A small arm in a taping head swings 26.4 degrees to bring the tape's end to the work. It has a side plate below and one above, 30.4 mm apart. Design the lower one.

Positions are from the arm's pivot, in mm:
- pivot pin (0, 0), drive post (19, 6.5), two posts (-31, 43) and (-30, 59), and the tape shoe (-60, 19). All butt against the inner face and take an M4 countersunk screw;
- a tape ramp at (-49, 36), turned 45 degrees, with a 9 x 7 tenon that must not turn;
- an idler's pin at (-40.2, 47). The idler is 29.8 mm long and turns between the side plates. Its pin is held by a hand knob with an M6 thread that is often undone and needs about 6 mm of thread.

An air cylinder pushes the drive post with 130 N at a lever of up to 19.3 mm. The inner face swings 0.2 mm off a fixed plate. The arm should be light, as it starts and stops at every strip. Yearly need: 100.

The drive gives at most 130 x 19.3 = 2.5 N m, shared by two side plates and acting in their plane. Thin plate is enough, and the screws decide how thin: an M4 countersunk head sinks 2.2 mm, so 3 mm of 6061 leaves 0.8 mm under it.

Three millimetres are too few for a knob that is undone often. A round boss on the outer face, 9.2 mm across and 3 mm high, brings the M6 thread to 6 mm. It stands outside because the idler leaves only 30.4 - 29.8 = 0.6 mm between the side plates. Elsewhere the inner face must pass the fixed plate with 0.2 mm to spare, so it is flat all over.

The ramp's tenon fits a rectangular hole with 0.1 mm of play, so its angle does not hang on a screw. The outline runs close round the screws and saves weight at the far end. A shallow pocket, 1 mm deep, lies on the outer face near the ramp.

It is milled from flat bar with the boss, then turned over and faced to thickness.

The part in CadQuery (millimetres):

```python
"""Lower cheek, the arm's side plate below. The arm's pivot is at (-11, 26) here, not at the origin."""

import cadquery as cq

CLEAR = {3: 3.4, 4: 4.5, 5: 5.5, 6: 6.6, 8: 9}
SUNK_HEAD = 2.24  # ISO 10642: head over thread diameter
PIVOT, TAIL_POST, ARM_POST, TAPE_POST, SHOE_SCREW = (-11, 26), (8, 32.5), (-42, 69), (-41, 85), (-71, 45)
CHEEK_T = 3
RAMP_AT, RAMP_TURN, TENON = (-60, 62), 45, (9, 7)
IDLER_AT = (14, 1.5)
KNOB_BOSS_D = 9.2
KNOB_BOSS = 3


def ramp(z):
    return cq.Workplane("XY", origin=(*RAMP_AT, z)).transformed(rotate=(0, 0, RAMP_TURN))


def outline(*corners):
    """A polygon through (x, y) or (x, y, corner radius)."""
    points = [c[:2] for c in corners]
    sketch = cq.Sketch().polygon(points + points[:1])
    for corner in corners:
        if len(corner) == 3:
            nearest = cq.selectors.NearestToPointSelector((*corner[:2], 0))
            sketch = sketch.vertices(nearest).fillet(corner[2]).reset()
    return sketch


CHEEK_SCREWS = [PIVOT, TAIL_POST, ARM_POST, TAPE_POST, SHOE_SCREW]


def cheek():
    """A cheek of the feed arm; z = 0 is its inner face."""
    shape = outline((-40.7, 93.7, 6), (-72, 66.5, 3), (-77, 61, 4), (-80, 46, 6), (-72, 35, 1.5), (-58, 41, 8), (-47.5, 52.5, 6), (-40, 52.5, 6), (-16, 39, 4), (-15, 26), (-6, 26),
                    (-2, 28, 4), (6, 26.8), (12.3, 36.7), (-17, 66, 20))
    tenon = ramp(-CHEEK_T).rect(TENON[0] + 0.1, TENON[1] + 0.1).extrude(CHEEK_T).edges("|Z").fillet(1.6)
    recess = ramp(-CHEEK_T).placeSketch(outline((-7, 16), (-5, 5, 2), (7, 5, 2), (7, 16))).extrude(1)
    return (
        cq.Workplane("XY")
        .placeSketch(shape)
        .extrude(-CHEEK_T)
        .union(cq.Workplane("XY").pushPoints([PIVOT]).circle(6.5).extrude(-CHEEK_T))
        .union(cq.Workplane("XY").pushPoints([TAIL_POST]).circle(6.1).extrude(-CHEEK_T))
        .cut(tenon)
        .cut(recess)
        # seen from below, y runs the other way
        .faces("<Z")
        .workplane(origin=(0, 0, 0))
        .pushPoints([(x, -y) for x, y in CHEEK_SCREWS])
        .cskHole(CLEAR[4], SUNK_HEAD * 4, 90)
    )


plate = cheek()
boss = ramp(0).center(*IDLER_AT).circle(KNOB_BOSS_D / 2).extrude(-(CHEEK_T + KNOB_BOSS))
bore = ramp(0).center(*IDLER_AT).circle(6 / 2).extrude(-(CHEEK_T + KNOB_BOSS))

result = plate.union(boss).cut(bore)
```
